First link of a SCARA robot, between two vertical joints 200 mm apart. Heights count from the shoulder gear's output face.
- Shoulder gear, below: twelve M5 on Ø72, pilot bore Ø56, a Ø4 locating pin midway between two screws. Up to height 11 a fixed ring leaves only Ø100 free.
- Elbow gear, above, output face at 72: twelve M4 on Ø57, pilot Ø44, a like pin. The gear's Ø90 housing turns with the outer arm and reaches down to 73. A Ø112 ring on the outer arm turns at 76.7.
- Cable tubes on both axes: each has a spigot of up to Ø30.8 and three M3 on Ø39. A 20 mm bundle runs between them with bends of about 32 mm radius. Inside, near the shoulder, its clip needs an M5 thread and the arm's earth wire an M4.
- A bumper with an M12 stud goes underneath, 73 from the shoulder; M8 stop bolts on top, 70 from the elbow.
- Loads: 250 N m slewing and 250 N m tilting at the shoulder.
- It swings at 575°/s, so keep it light. All gear screws must be reachable.
- 1,500 a year.

Light, stiff and hollow for cables means a closed box, which I cast in A356 in a gravity die round a sand core, then mill and paint. The box is 116 wide and 61 high with walls of about 7 mm. Its top lies at 76, just under the turning ring. A Ø93 neck goes down through the fixed ring to the shoulder gear.

A window over the shoulder and another under the elbow let a key reach the gear screws, which clamp through 9 mm webs. The shoulder window takes away most of the roof. Counting only the two sides there, I = 2 × 7 × 61³ / 12 = 265,000 mm⁴, and 250 N m gives about 29 MPa, which the casting bears easily.

At the elbow the roof thickens to 14.5 mm, to give the M8 stop bolts their thread. Both ends of the box are open for the core, with threaded corners for caps. Raised spigots centre the arm on each gear, and the pins fix its angle.

The part in build123d (millimetres):

```python
"""Inner arm. x runs from the shoulder's axis toward the elbow's; z counts from the robot's table, so the shoulder gear's output face lies at z = 301."""

import math
from collections import namedtuple
from build123d import *

ARM1_L = 200
PITCH = {3: 0.5, 4: 0.7, 5: 0.8, 6: 1, 8: 1.25, 10: 1.5, 12: 1.75}
TAP_DRILL = {3: 2.5, 4: 3.3, 5: 4.2, 6: 5, 8: 6.8, 10: 8.5, 12: 10.2}
CLEAR = {3: 3.4, 4: 4.5, 5: 5.5, 6: 6.6, 10: 11}
RUN_OUT = 4  # pitches of drilled hole under a blind thread
REAM_OVER = 1
DOWEL_PRESS = 0.02
LEAD_IN = 0.5  # chamfer on seats, spigots and shaft ends
SLIP = 0.04  # play of a pilot, taken off the shaft
RING_Z = 287
Reducer = namedtuple("Reducer", "flange flange_t pcd screw body depth out_z out_d out_pcd pilot flange_ring out_ring")
SHOULDER = Reducer(147, 11, 132, 5, 115, 32.5, 25, 97, 72, 56, 118, 84)
ELBOW = Reducer(115, 9, 102, 4, 90, 27.5, 21, 76, 57, 44, 92, 66)
REDUCER_SCREWS = 12
PILOT_H, DOWEL_D, DOWEL_L, DOWEL_ANGLE = 2.5, 4, 10, 15
J1_SEAT, J2_SEAT = RING_Z - SHOULDER.flange_t, 394
J1_OUT, J2_OUT = J1_SEAT + SHOULDER.out_z, J2_SEAT - ELBOW.out_z
TUBE_PCD = 39
TUBE_HOLE = 31
ARM1_W, ARM1_BOTTOM, ARM1_TOP, ARM1_END, ARM1_EDGE, ARM1_DRAFT = 116, 316, 377, 57, 5, 1
ARM1_MID = (ARM1_BOTTOM + ARM1_TOP) / 2
ARM1_SIDE, ARM1_WALL = 7, 7
ARM1_PAD_X, ARM1_PAD_Z = 122, 362.5  # thick roof at the elbow
NECK_D, CUP_D, OUTPUT_WEB = 93, 83, 9
ELBOW_RECESS, ELBOW_SPOT = 92, 70
WINDOW = [(0, 43), (35, 30)]  # circles (x, r) round which the access window runs
CAP_SCREW_Y = 50
CAP_SCREW_Z = 20.5
CAP_THREAD = 8
LID_SCREWS = [(x, y) for x in (-21, 39) for y in (-46, 46)]
BLANKING_SCREWS = [(74, -26), (74, 26)]  # close two spare threads under the arm
Bumper = namedtuple("Bumper", "x height stud")
SHOULDER_BUMPER = Bumper(73, 13, 16)
BUMPER_D = 20
SPOT = 1
BUMPER_CORE = 12
BUMPER_BOSS = 26
STOP_R2, STOP_ANGLES2 = 70, (161, 150, 139)  # elbow stop bolts, M8: at the end of travel, and the threads that they move to for a smaller range; flush plugs close the spare ones
HARNESS_Z, CLIP_X = 346, 48
CLIP_D = 20
CLIP_T = 0.8
CLIP_LINER = 1.5
CLIP_SCREW = 18
CLIP_AXIS = CLIP_D / 2 + CLIP_LINER + CLIP_T
CAST_DRAFT = 2
SHORT_THREAD = 7
EARTH_ARM1 = (46, -20)
EARTH_ARM1_Z = 330
UP, DOWN = (Align.CENTER, Align.CENTER, Align.MIN), (Align.CENTER, Align.CENTER, Align.MAX)
FLIP = Rot(180, 0, 0)


def tan(degrees):
    return math.tan(math.radians(degrees))


def polar(r, degrees):
    return r * math.cos(math.radians(degrees)), r * math.sin(math.radians(degrees))


def circle_of(pcd, count, start=0):
    return [polar(pcd / 2, start + 360 * k / count) for k in range(count)]


def grid(size, x=0):
    return [(x + i * size[0] / 2, j * size[1] / 2) for i in (-1, 1) for j in (-1, 1)]


STOPS2 = [(ARM1_L + x, y) for x, y in (polar(STOP_R2, side * angle) for angle in STOP_ANGLES2 for side in (-1, 1))]
ARM1_CLIP = (CLIP_X, CLIP_SCREW)
CAP_SCREWS = grid((2 * CAP_SCREW_Y, 2 * CAP_SCREW_Z))


def rounded(points, radius=0, plane=Plane.XY):
    """A polygon with round corners; a point's third number is its own radius."""
    with BuildSketch(plane) as outline:
        Polygon(*[p[:2] for p in points], align=None)
        for p in points:
            if r := p[2] if len(p) > 2 else radius:
                fillet(outline.vertices().sort_by_distance((*p[:2], 0))[0], r)
    face = outline.sketch.face()
    return face if face.normal_at().dot(plane.z_dir) > 0 else -face


def wrapped(circles, z=0):
    """The outline of a band laid counter-clockwise round circles (x, y, r)."""
    normals = []
    for (x0, y0, r0), (x1, y1, r1) in zip(circles, circles[1:] + circles[:1]):
        normals.append(math.degrees(math.atan2(y1 - y0, x1 - x0) - math.acos((r0 - r1) / math.hypot(x1 - x0, y1 - y0))))
    with BuildSketch(Plane.XY.offset(z)) as outline:
        with BuildLine():
            for k, (x, y, r) in enumerate(circles):
                arc = CenterArc((x, y), r, normals[k - 1], (normals[k] - normals[k - 1]) % 360)
                x1, y1, r1 = circles[(k + 1) % len(circles)]
                Line(arc @ 1, Vector(x1, y1) + polar(r1, normals[k]))
        make_face()
    return outline.sketch.face()


def turned(profile):
    """A body of revolution about z from (diameter, z) corners."""
    with BuildPart() as body:
        with BuildSketch(Plane.XZ):
            Polygon(*[(d / 2, z) for d, z in profile], align=None)
        revolve(axis=Axis.Z)
    return body.part


def boss(d, top, bottom, draft=CAST_DRAFT):
    """A drafted round, d across at top."""
    return turned([(0, top), (d, top), (d + 2 * abs(top - bottom) * tan(draft), bottom), (0, bottom)])


def seat(d, depth):
    """Cutter for a bore that goes down from z = 0, with its lead-in."""
    return turned([(0, 0), (d + 2 * LEAD_IN, 0), (d, -LEAD_IN), (d, -depth), (0, -depth)])


def drilled_depth(m, depth):
    return depth + RUN_OUT * PITCH[m]


def tapped(m, depth):
    """Cutter for a blind thread that goes down from z = 0."""
    bottom = drilled_depth(m, depth)
    return turned([(0, 0), (m, 0), (m, -depth), (TAP_DRILL[m], -depth), (TAP_DRILL[m], -bottom), (0, -bottom - TAP_DRILL[m] / 2 * tan(20))])


def ream_drill(d):
    return round(d - 0.2, 1)


def reamed(d, depth):
    """Cutter for a blind dowel hole that goes down from z = 0."""
    drill, bottom = ream_drill(d), depth + REAM_OVER
    return turned([(0, 0), (d, 0), (d, -depth), (drill, -depth), (drill, -bottom), (0, -bottom - drill / 2 * tan(20))])


def at(z, points, flip=False):
    """Places at a height; flipped, their z points down."""
    return [Pos(x, y, z) * (FLIP if flip else Location()) for x, y in points]


TUBE_SCREWS = circle_of(TUBE_PCD, 3)
ARM1_PARTING = ARM1_BOTTOM + ARM1_EDGE
SHOULDER_END, ELBOW_END = Pos(0, 0, ARM1_TOP), Pos(ARM1_L, 0, ARM1_BOTTOM) * Rot(0, 180, 0)  # the two windows, z outward


def arm1_outside(stock=0):
    lean = (ARM1_TOP - ARM1_PARTING) * tan(ARM1_DRAFT)
    side = [(ARM1_W / 2 + 0.5, ARM1_BOTTOM), (ARM1_W / 2 + 0.5 - lean, ARM1_TOP)]
    with BuildPart() as arm:
        extrude(rounded(side + [(-y, z) for y, z in reversed(side)], ARM1_EDGE, Plane.YZ.offset(-ARM1_END - stock)), ARM1_L + 2 * (ARM1_END + stock))
        add(boss(NECK_D, J1_OUT, ARM1_BOTTOM))
        fillet([e for e in arm.edges().filter_by(GeomType.CIRCLE) if e.radius > NECK_D / 2 + 0.1], 2)
    return arm.part


def window_outline():
    return wrapped([(x, 0, r) for x, r in WINDOW])


def arm1_room(reach=1, stock=0):
    """The sand core: the hollow with its four mouths, each reach longer; it leaves stock on the earth boss."""
    floor, roof, half = ARM1_BOTTOM + ARM1_WALL, ARM1_TOP - ARM1_WALL, ARM1_W / 2 - ARM1_SIDE
    left, right = -ARM1_END - reach, ARM1_L + ARM1_END + reach
    with BuildPart() as room:
        extrude(rounded([(left, floor), (right, floor), (right, ARM1_PAD_Z), (ARM1_PAD_X, ARM1_PAD_Z), (ARM1_PAD_X - 20, roof), (left, roof)], plane=Plane.XZ), half, both=True)
        fillet([e for e in room.edges() if e.bounding_box().size.X > 1], 4)
        for x, length in ((left, reach + 16), (right - reach - 16, reach + 16)):  # corner blocks for the caps' screws
            with BuildSketch(Plane.YZ.offset(x)):
                with Locations(*[(1.12 * y, ARM1_MID + 1.3 * z) for y, z in CAP_SCREWS]):
                    RectangleRounded(23, 23, 5)
            extrude(amount=length, mode=Mode.SUBTRACT)
        with Locations((SHOULDER_BUMPER.x, 0)):
            add(boss(BUMPER_BOSS, ARM1_BOTTOM + SPOT + SHOULDER_BUMPER.stud, floor - 1, 10), mode=Mode.SUBTRACT)
        with Locations(ARM1_CLIP):
            add(boss(14, HARNESS_Z - CLIP_AXIS, floor - 1, 10), mode=Mode.SUBTRACT)
        with Locations(EARTH_ARM1):
            add(boss(10 - 2 * stock * tan(10), EARTH_ARM1_Z + stock, floor - 1, 10), mode=Mode.SUBTRACT)
        for end in (SHOULDER_END, ELBOW_END):
            extrude(end * window_outline().moved(Pos(0, 0, reach)), -reach - ARM1_WALL - 1)
    return room.part


def spigot(d):
    return turned([(0, 0), (d - SLIP, 0), (d - SLIP, PILOT_H - LEAD_IN), (d - SLIP - 2 * LEAD_IN, PILOT_H), (0, PILOT_H)])


OUTPUT_FACES = [(SHOULDER, Pos(0, 0, J1_OUT) * FLIP), (ELBOW, Pos(ARM1_L, 0, J2_OUT))]  # z toward the reducer
OUTPUT_DOWEL = {size: polar(size.out_pcd / 2, -DOWEL_ANGLE) for size in (SHOULDER, ELBOW)}
CAP_FACES = [Pos(0, 0, ARM1_MID) * Rot(0, 0, 180), Pos(ARM1_L, 0, ARM1_MID)]
CAP_SEATS = [Pos(ARM1_END, y, z) * Rot(0, 90, 0) for y, z in CAP_SCREWS]

with BuildPart() as arm:
    add(arm1_outside())
    add(arm1_room(), mode=Mode.SUBTRACT)
    with Locations((0, 0, J1_OUT + OUTPUT_WEB)):
        Cylinder(CUP_D / 2, ARM1_MID - J1_OUT, align=UP, mode=Mode.SUBTRACT)
    with Locations((ARM1_L, 0, ARM1_TOP)):
        add(seat(ELBOW_RECESS, ARM1_TOP - J2_OUT), mode=Mode.SUBTRACT)
    with Locations((ARM1_L, 0, J2_OUT - OUTPUT_WEB)):
        Cylinder(ELBOW_SPOT / 2, 5, align=DOWN, mode=Mode.SUBTRACT)
    for size, face in OUTPUT_FACES:
        with Locations(face):
            add(spigot(size.pilot))
            with Locations(Pos(0, 0, -OUTPUT_WEB) * FLIP):
                add(seat(TUBE_HOLE, OUTPUT_WEB + PILOT_H), mode=Mode.SUBTRACT)
            with Locations(*at(PILOT_H, TUBE_SCREWS)):
                Hole(3 / 2, OUTPUT_WEB + PILOT_H)
            with PolarLocations(size.out_pcd / 2, REDUCER_SCREWS):
                Hole(CLEAR[size.screw] / 2, OUTPUT_WEB)
            with Locations(OUTPUT_DOWEL[size]):
                add(reamed(DOWEL_D - DOWEL_PRESS, DOWEL_L / 2), mode=Mode.SUBTRACT)
    with Locations(*[end * Pos(x, y) for end in (SHOULDER_END, ELBOW_END) for x, y in LID_SCREWS], *at(ARM1_BOTTOM, BLANKING_SCREWS, flip=True)):
        Hole(4 / 2, ARM1_WALL + 1)
    with Locations(*[face * place for face in CAP_FACES for place in CAP_SEATS]):
        add(tapped(4, CAP_THREAD), mode=Mode.SUBTRACT)
    with Locations(Pos(SHOULDER_BUMPER.x, 0, ARM1_BOTTOM) * FLIP):
        CounterBoreHole(BUMPER_CORE / 2, BUMPER_D / 2 + 1, SPOT, SPOT + SHOULDER_BUMPER.stud)
    with Locations(*at(ARM1_TOP, STOPS2)):
        Hole(8 / 2, ARM1_TOP - ARM1_PAD_Z)
    with Locations((*ARM1_CLIP, ARM1_BOTTOM)):
        Cylinder(5 / 2, HARNESS_Z - CLIP_AXIS - ARM1_BOTTOM, align=UP, mode=Mode.SUBTRACT)
    with Locations((*EARTH_ARM1, EARTH_ARM1_Z)):
        add(tapped(4, SHORT_THREAD), mode=Mode.SUBTRACT)

result = arm.part
```
